Hoses on a loader attachment are held up by a close-wound coil spring that stands on the frame and bends when they are pulled. This part ends the spring; one is needed at the foot and one at the head.

1. The spring is 32 mm outside, of 6 mm wire, so 20 mm inside. The part must grip its end coils without welding.
2. At the foot, an M8 × 20 bolt comes up through a 10 mm plate and a 2.5 mm lock washer.
3. At the head, an M8 × 60 bolt comes down through 42.5 mm of hose clamp and washer, which sit on the part.
4. Hoses tug at it from any side, outdoors.
5. 1,200 a year.

Both bolts are M8, so one turned piece with a thread right through serves both ends. Nothing is welded, which allows free-cutting steel, 11SMnPb30, zinc plated against rust.

The shank is nominally 20 mm and knurled, so the end coils, which are much harder, bite into its crests when it is pressed in. It goes 22 mm deep, past more than three turns of wire, so a sideways tug is spread over several coils. A 1.5 mm chamfer starts it into the spring.

A flange, 32 mm across and 6 mm thick, covers the wire's end. It gives the spring a flat foot below and the hose clamp a flat seat above.

The whole plug is 28 mm long. The upper bolt reaches 17.5 mm into it and can't bottom, since the thread is open at both ends. The lower bolt has 7.5 mm of thread, nearly its own diameter.

The part in FreeCAD (millimetres):

```python
"""Spring plug."""

import FreeCAD as App
import Part
from FreeCAD import Vector

SPRING_D = 32
SPRING_WIRE = 6
PLUG_D = SPRING_D - 2 * SPRING_WIRE + 0.08  # knurled to 0.7 tight in the end coils, drawn without the crests
PLUG_L, PLUG_FLANGE, PLUG_THREAD, PLUG_CHAMFER = 28, 6, 8, 1.5

flange = Part.makeCylinder(SPRING_D / 2, PLUG_FLANGE)
body = Part.makeCylinder(
    PLUG_D / 2, PLUG_L - PLUG_FLANGE - PLUG_CHAMFER, Vector(0, 0, PLUG_FLANGE)
)
tip = Part.makeCone(
    PLUG_D / 2, PLUG_D / 2 - PLUG_CHAMFER, PLUG_CHAMFER, Vector(0, 0, PLUG_L - PLUG_CHAMFER)
)
hole = Part.makeCylinder(PLUG_THREAD / 2, PLUG_L + 2, Vector(0, 0, -1))

plug = flange.multiFuse([body, tip]).cut(hole).removeSplitter()

result = plug
Part.show(result)
```
